The beam of a person scale balances a 32 N pull against two sliding weights.

Datum: the fulcrum edge; x to the right, z up.
- Two 6 mm square pivots are pressed in: the fulcrum, edge down, at the datum, and the load pivot, edge up, at x = -18, z = 0. Their bearings leave 20 mm between the legs.
- Large poise, 49 mm wide: rides a bar 18 x 5 mm centred at z = -24, from x = 42.5 in seven positive steps of 28 mm. A spring nib must find each step.
- Small poise, 26 mm wide: the same bar section at z = 44, 330 mm of travel from x = -94.5.
- Pointer: 14 mm high, centred at z = 12, through a loop at x = 288 to 290.5 that is 10 mm wide.
- Zero screw: M5 x 100, along x at z = 1, entering from the left end. Its head, 8 mm across and 3.5 mm high, is sunk there on a spring 7.4 mm across and 12 mm long. It moves a weight 20 mm long, which straddles the lower bar and needs the room from x = -119 to -50.5.
- Graduated strips 12 mm high on both faces of both bars.
- 4,000 a year.

Two bars, end posts, hubs, a pointer and a screw seat in one rigid piece call for die casting, in aluminium A380. The frame is 5 mm thick and parted on its middle plane. It runs from x = -144 to the pointer's tip at 293, so the tip shows past the loop. A plate between the bars carries the hubs.

Casting can't hold the load arm: 0.1 mm on 18 mm is 0.6% of the reading. So the cored pivot seats are drilled in the same set-up that mills the eight notches, 28 mm apart and about 1.1 mm deep, in the lower bar's top. Then the seats are broached.

The hubs are 18.5 mm across and fall away from a point on the knife-edge line. If the beam drifts sideways it touches its bearing only there, where friction has no lever arm.

A slide forms the zero screw's seat. Shallow recesses locate the strips, and small lugs on the upper bar stop its poise.

The model, in CadQuery:

```python
"""Beam: x to the right, y up from its underside, parted on z = 0. The brief's datum, the fulcrum edge, lies at x = -78, y = 33; the brief's z is y here."""

from math import radians, sqrt, tan
import cadquery as cq

PIVOT = 6
BEAM_SEAT = 5.96
SEAT_RELIEF = 0.8
EDGE = PIVOT / sqrt(2)
BEAM_LEFT = -222
BEAM_RIGHT = 203
BEAM_H = 86
BEAM_T = 5
BAR = 18
LEFT_POST = 20
BEAM_FULCRUM_X, BEAM_ARM, PIVOT_LINE = -78, 18, 33
BEAM_LOAD_X = BEAM_FULCRUM_X - BEAM_ARM
BEAM_PIVOTS = [(BEAM_FULCRUM_X, PIVOT_LINE + EDGE), (BEAM_LOAD_X, PIVOT_LINE - EDGE)]
HUB, HUB_SLOPE = 18.5, 9  # across the thrust points; how the hubs fall away from them
PLATE_LEFT, PLATE_H, DRAFT = -128, 46, 2
POINTER_Y = 45
POINTER_H = 14
POINTER_TIP = 215
STRIP_H = 12
STRIP_T = 0.5
UPPER_STRIP_L, LOWER_STRIP_L = 387, 244
LARGE_X = -35.5
LARGE_W = 49
STEP = 28
STEPS = 7
LARGE_RANGE = [-0.4, STEPS * STEP + 0.4]  # its stops lie past the end notches, so that the notches alone place it
SMALL_X = -172.5
SMALL_W = 26
FINE_TRAVEL = 330
NOTCH = 1.5
NOTCH_ROOT = 1
ZERO_Y = 34
ZERO_L = 100
ZERO_HEAD = (8, 3.5)
ZERO_BOSS = (BEAM_LEFT - 0.5, BEAM_LEFT + LEFT_POST + 0.5)
ZERO_SCREW_X = ZERO_BOSS[0] + ZERO_HEAD[1]
ZERO_SPRING_L = 12
ZERO_BORE = 8.4
ZERO_HOLE = 5.3
ZERO_BRIDGE = 4
WEIGHT_STOP = -197


def outline(*corners):
    """A closed profile through corners (x, y) or (x, y, radius)."""
    wire = cq.Wire.makePolygon([cq.Vector(x, y, 0) for x, y, *_ in corners], close=True)
    for x, y, *radius in corners:
        if radius:
            corner = min(wire.Vertices(), key=lambda v: (v.Center() - cq.Vector(x, y, 0)).Length)
            wire = wire.fillet2D(radius[0], [corner])
    return cq.Workplane("XY").newObject([wire]).toPending()


def patch(x0, x1, y0, y1, radius):
    return outline((x0, y0, radius), (x1, y0, radius), (x1, y1, radius), (x0, y1, radius))


def turned(*profile):
    """A body turned about z from a profile of (radius, z)."""
    return outline(*profile).revolve(360, (0, 0, 0), (0, 1, 0)).rotate((0, 0, 0), (1, 0, 0), 90)


def drafted(profile, height, draft):
    """A prism that narrows with its height, or widens if the draft is negative."""
    base = profile.val()
    end = base.offset2D(-abs(height) * tan(radians(draft)), "intersection")[0]
    return cq.Workplane(obj=cq.Solid.makeLoft([base, end.translate(cq.Vector(0, 0, height))], True))


UPPER_STRIP_AT, LOWER_STRIP_AT = (SMALL_X + FINE_TRAVEL / 2, BEAM_H - BAR / 2), (LARGE_X + STEPS * STEP / 2, BAR / 2)


def zero_bore():
    """The seat of the zero screw's head and spring, which a slide forms."""
    floor, through, slope = ZERO_HEAD[1] + ZERO_SPRING_L, ZERO_BOSS[1] - ZERO_BOSS[0], tan(radians(1.6))
    mouth, neck = ZERO_BORE / 2 + floor * slope, ZERO_HOLE / 2 + (through - floor) * slope
    pin = turned((0, -20), (mouth, -20), (mouth, 0), (ZERO_BORE / 2, floor, 0.5), (neck, floor), (ZERO_HOLE / 2, through), (0, through))
    return pin.rotate((0, 0, 0), (0, 1, 0), 90).translate((ZERO_BOSS[0], ZERO_Y, 0))


def zero_bridges():
    """Two half rings, one behind the other and on either side of the parting, carry the screw's end."""
    ring = (
        outline((-ZERO_BRIDGE / 2, 0), (ZERO_BRIDGE / 2, 0), (ZERO_BRIDGE / 2 - 0.3, 5.5), (0.3 - ZERO_BRIDGE / 2, 5.5))
        .revolve(180, (0, 0, 0), (1, 0, 0))
        .cut(cq.Workplane("YZ").circle(ZERO_HOLE / 2).extrude(ZERO_BRIDGE, both=True))
    )
    return [
        ring.rotate((0, 0, 0), (1, 0, 0), 180 * k).translate((PLATE_LEFT + (0.5 + 1.25 * k) * ZERO_BRIDGE, ZERO_Y, 0))
        for k in (0, 1)
    ]


def beam_casting():
    post, upper, p0, p1 = BEAM_LEFT + LEFT_POST, BEAM_H - BAR, POINTER_Y - POINTER_H / 2, POINTER_Y + POINTER_H / 2
    large0, large1 = LARGE_X - LARGE_W / 2 + LARGE_RANGE[0], LARGE_X + LARGE_W / 2 + LARGE_RANGE[1]
    small0, small1 = SMALL_X - SMALL_W / 2, SMALL_X + SMALL_W / 2 + FINE_TRAVEL
    tip, (x0, x1) = ZERO_SCREW_X + ZERO_L + 3, ZERO_BOSS
    hub = turned((0, 0), (8.2, 0), (8.2, BEAM_T / 2), (7, BEAM_T / 2, 1), (6.75, HUB / 2 + 1), (0, HUB / 2 + 1))
    point = turned((0, 0), (15, 0), (15, HUB / 2 - 14 * tan(radians(HUB_SLOPE))), (1, HUB / 2), (0, HUB / 2))
    pin = turned((0, 0), (2.2, 0), (2.7, HUB / 2), (0, HUB / 2))

    plate = outline((BEAM_LEFT, 0, 3), (BEAM_RIGHT, 0, 3), (BEAM_RIGHT, p0, 2), (POINTER_TIP, p0, 2),
                    (POINTER_TIP, p1, 2), (BEAM_RIGHT, p1, 2), (BEAM_RIGHT, BEAM_H, 3), (BEAM_LEFT, BEAM_H, 3))
    window = outline((post, upper, 2), (post, BAR + 6, 1), (WEIGHT_STOP, BAR + 6, 1), (WEIGHT_STOP, BAR, 1),
                     (PLATE_LEFT, BAR, 1), (PLATE_LEFT, PLATE_H, 3), (large0, PLATE_H, 3),
                     (large0, BAR), (large1, BAR), (large1, upper, 2))
    slot = patch(PLATE_LEFT - 5, tip, ZERO_Y - ZERO_HOLE / 2 - 0.1, ZERO_Y + ZERO_HOLE / 2 + 0.1, 1)
    half = (
        drafted(plate, BEAM_T / 2, DRAFT)
        .cut(drafted(window, BEAM_T / 2, -DRAFT))
        .cut(drafted(slot, BEAM_T / 2, -DRAFT))
    )
    for x in (small0 - 3, small1):  # stops of the small poise
        half = half.union(drafted(patch(x, x + 3, upper - 3, upper + 2, 0.8), BEAM_T / 2, DRAFT))
    for x, y in BEAM_PIVOTS:  # each hub rises to a thrust point on its knife edge, and can touch its bearing only there
        half = half.union(hub.translate((x, y, 0)).intersect(point.translate((x, PIVOT_LINE, 0))))
    for x, y in BEAM_PIVOTS:
        half = half.cut(pin.translate((x, y, 0)))
    for (x, y), length in ((UPPER_STRIP_AT, UPPER_STRIP_L), (LOWER_STRIP_AT, LOWER_STRIP_L)):
        w, h = length + 1, STRIP_H + 0.6
        strip = patch(x - w / 2, x + w / 2, y - h / 2, y + h / 2, 1)
        half = half.cut(drafted(strip, -STRIP_T - 0.1, 5).translate((0, 0, BEAM_T / 2)))
    casting = half.mirror("XY", union=True)

    boss = (  # boss of the zero screw
        outline((x0, 0), (x1, 0), (x1, 4.9), (x1 - 0.2, 6.5), (x0 + 0.2, 6.5), (x0, 4.9))
        .revolve(360, (0, 0, 0), (1, 0, 0))
        .translate((0, ZERO_Y, 0))
    )
    casting = casting.union(boss)
    for ring in zero_bridges():
        casting = casting.union(ring)
    return casting.cut(zero_bore())


beam = beam_casting()

# Square holes for pivots, with reliefs at the corners that let the knife edges pass untouched.
relief = BEAM_SEAT * sqrt(2) + SEAT_RELIEF
seat = (
    cq.Workplane("XY")
    .box(BEAM_SEAT, BEAM_SEAT, 2 * HUB)
    .rotate((0, 0, 0), (0, 0, 1), 45)
    .union(cq.Workplane("XY").box(relief, SEAT_RELIEF, 2 * HUB))
    .union(cq.Workplane("XY").box(SEAT_RELIEF, relief, 2 * HUB))
)
for x, y in BEAM_PIVOTS:
    beam = beam.cut(seat.translate((x, y, 0)))

notch = outline((0, 0, NOTCH_ROOT), (2 * NOTCH, 2 * NOTCH), (-2 * NOTCH, 2 * NOTCH)).extrude(HUB, both=True)
for k in range(STEPS + 1):  # a milled notch for each 50 lb
    beam = beam.cut(notch.translate((LARGE_X + k * STEP, BAR - NOTCH, 0)))

result = beam
```
